At each end of a linear module a thin steel cover strip is clamped to the frame. This part covers the clamp and presses it down. Measure from the end block's face, the centre plane and the frame's underside.
- End block: 64 wide, M3 threads at (±27, 75.3), roof 84 high. Screws are driven from the carriage's side.
- Frame: a ridge 46 wide and 70.4 high, shoulders at 66 falling to 65.
- Clamp plate: 16.5 long, 36 wide, top at height 72.1, starting 0.5 from the block. Two M3 x 6 set screws press on it, 10 from the block and 15 either side of centre. They must be adjustable from above with a 1.5 mm key.
- The carriage comes within 20.5 of the block; tooling passes at height 85.
- Chips and dust fall on it.
- 3,000 a year.

A hollow cover with bosses, at 3,000 a year, suits injection moulding. Glass-filled PA6-GF30 keeps it stiff under the set screws.

It is 17.5 mm long, and its roof, sloped like the end block's, tops out at 83.7 mm. The hollow leaves 2 mm at the front and back and up to 2.9 mm under the flat of the roof, less under its slopes. Two bosses hang from the roof, each tied to the front wall by a 1.4 mm rib. Threaded inserts of 4 mm go in from below, against a step where the hole narrows to 3.4 mm. The set screws push upward on them, so the load seats the inserts instead of pulling them out. Above, a 2.5 mm hole admits the key and little dirt.

The fixing screws' heads sit in slots 4.5 mm deep, out of the carriage's way. The thick sides are cored from the back, and the walls have 0.6° of draft.

The part in CadQuery (millimetres):

```python
"""Hood."""

import math
import cadquery as cq

DRAFT, ROOT_R = 0.6, 0.6  # mouldings
CLEARANCE = {2: 2.4, 3: 3.4, 4: 4.5, 5: 5.5}  # ISO 273, medium
SIDE_H = 65
DIE_R = 0.4
STRIP_BED_W = 36.6
BODY_W = 64  # end blocks and hoods
ROOF_W = 37
ROOF_SLOPE = 20
TABLE_Z = 85
TUNNEL_W, TUNNEL_Z = 47.4, 70.9  # clears the frame's ridge
CHANNEL_Z = 75.2
SMALL_SCREW = 3
COVER_SCREW = (27, 75.3)  # y, z of the fixing screws
HOOD_L, HOOD_BOTTOM, HOOD_TOP, HOOD_EAVE_R = 17.5, 66.4, 83.7, 2
HOOD_SLOT, HOOD_SLOT_DEPTH = (7.8, 6.4), 4.5
HOOD_WALL, HOOD_RIB, HOOD_ROOM_W, HOOD_ROOM_TOP, HOOD_BOSS_D = 2, 1.4, 45.2, 80.8, 7.6
HOOD_CORES = [(27.8, 67.7, 4.6, 8, 11), (27.8, 66.3, 3.8, 5.2, 15.5)]
CLAMP_ROOM_Z = 72.8
CLAMP_SCREW_X, CLAMP_SCREW_Y, KEY_HOLE_D = 10, 15, 2.5
INSERT_D, INSERT_L, INSERT_TOP, CLAMP_SCREW_TOP = 4, 4, 77.2, 80
SIDES = (-1, 1)


def both_sides(half):
    """A symmetric outline from its right half, listed upward."""
    return [*half, *[(-y, z) for y, z in reversed(half)]]


def roof(top):
    """The eave and the edge of the flat top, on the right side."""
    return [(BODY_W / 2, top - (BODY_W - ROOF_W) / 2 * math.tan(math.radians(ROOF_SLOPE))), (ROOF_W / 2, top)]


def cored_out(cores):
    """Drafted hollows from a cover's back face, left and right."""
    hollows = cq.Workplane("YZ")
    for y, z, width, height, depth in cores:
        section = cq.Sketch().push([(-y, z), (y, z)]).rect(width, height).reset().vertices().fillet(2 * DIE_R)
        hollows = hollows.union(cq.Workplane("YZ").placeSketch(section).extrude(depth, taper=DRAFT))
    return hollows


def hood_hollow():
    """What is cored out of a hood from below: the room round two bosses, and in these the inserts' seats and the holes for the key."""
    bosses = [(CLAMP_SCREW_X, side * CLAMP_SCREW_Y) for side in SIDES]
    room = cq.Sketch().rect(HOOD_L - 2 * HOOD_WALL, HOOD_ROOM_W).vertices().fillet(HOOD_WALL)
    hollow = (
        cq.Workplane("XY", origin=(HOOD_L / 2, 0, SIDE_H))
        .placeSketch(room)
        .extrude(HOOD_ROOM_TOP - SIDE_H, taper=DRAFT)
        .faces(">Z")
        .edges()
        .fillet(ROOT_R)
    )

    boss_h = HOOD_ROOM_TOP - (INSERT_TOP - INSERT_L)
    ceiling = cq.Workplane("YX", origin=(0, 0, HOOD_ROOM_TOP))  # looks down, local x along y
    posts = ceiling.pushPoints([(y, x) for x, y in bosses]).circle(HOOD_BOSS_D / 2).extrude(boss_h, taper=DRAFT)
    ribs = (
        ceiling.pushPoints([(y, x + HOOD_L / 2) for x, y in bosses])
        .rect(HOOD_RIB, HOOD_L)
        .extrude(boss_h, taper=DRAFT)
    )
    hollow = hollow.cut(posts).cut(ribs)

    seats = (
        cq.Workplane("XY", origin=(0, 0, SIDE_H))
        .pushPoints(bosses)
        .circle(INSERT_D / 2)
        .extrude(INSERT_TOP - SIDE_H)
    )
    hollow = hollow.union(seats)
    for d, bottom, top in ((CLEARANCE[SMALL_SCREW], INSERT_TOP, CLAMP_SCREW_TOP), (KEY_HOLE_D, CLAMP_SCREW_TOP, TABLE_Z)):
        hollow = hollow.union(
            cq.Workplane("XY", origin=(0, 0, bottom))
            .pushPoints(bosses)
            .circle(d / 2)
            .extrude(top - bottom, taper=DRAFT)
        )
    return hollow


def hood_slots():
    """Recesses for the screw heads, from the front face."""
    y, z = COVER_SCREW
    middle = z + (HOOD_SLOT[1] - HOOD_SLOT[0]) / 2
    return (
        cq.Workplane("ZY", origin=(HOOD_L, 0, 0))
        .pushPoints([(middle, side * y) for side in SIDES])
        .slot2D(*HOOD_SLOT)
        .extrude(HOOD_SLOT_DEPTH, taper=DRAFT)
    )


def hood_screw_holes():
    radius, length = CLEARANCE[SMALL_SCREW] / 2, HOOD_L - HOOD_SLOT_DEPTH
    y, z = COVER_SCREW
    return (
        cq.Workplane("YZ")
        .pushPoints([(side * y, z) for side in SIDES])
        .circle(radius + length * math.tan(math.radians(DRAFT)))
        .extrude(length, taper=DRAFT)
    )


corners = both_sides([(STRIP_BED_W / 2, CLAMP_ROOM_Z), (STRIP_BED_W / 2, TUNNEL_Z), (TUNNEL_W / 2, TUNNEL_Z), (TUNNEL_W / 2, HOOD_BOTTOM),
                      (BODY_W / 2, HOOD_BOTTOM), *roof(HOOD_TOP)])
outline = (
    cq.Sketch()
    .polygon([*corners, corners[0]])
    .vertices(cq.selectors.BoxSelector((-BODY_W, CHANNEL_Z, -1), (BODY_W, TABLE_Z, 1)))
    .fillet(HOOD_EAVE_R)
    .reset()
    .vertices(cq.selectors.BoxSelector((-BODY_W, 0, -1), (BODY_W, CHANNEL_Z, 1)))
    .fillet(2 * DIE_R)
)

hood = (
    cq.Workplane("YZ")
    .placeSketch(outline)
    .extrude(HOOD_L, taper=DRAFT)
    .faces(">X")
    .edges()
    .fillet(DIE_R)
    .cut(cored_out(HOOD_CORES))
    .cut(hood_hollow())
    .cut(hood_slots())
    .cut(hood_screw_holes())
)

result = hood
```
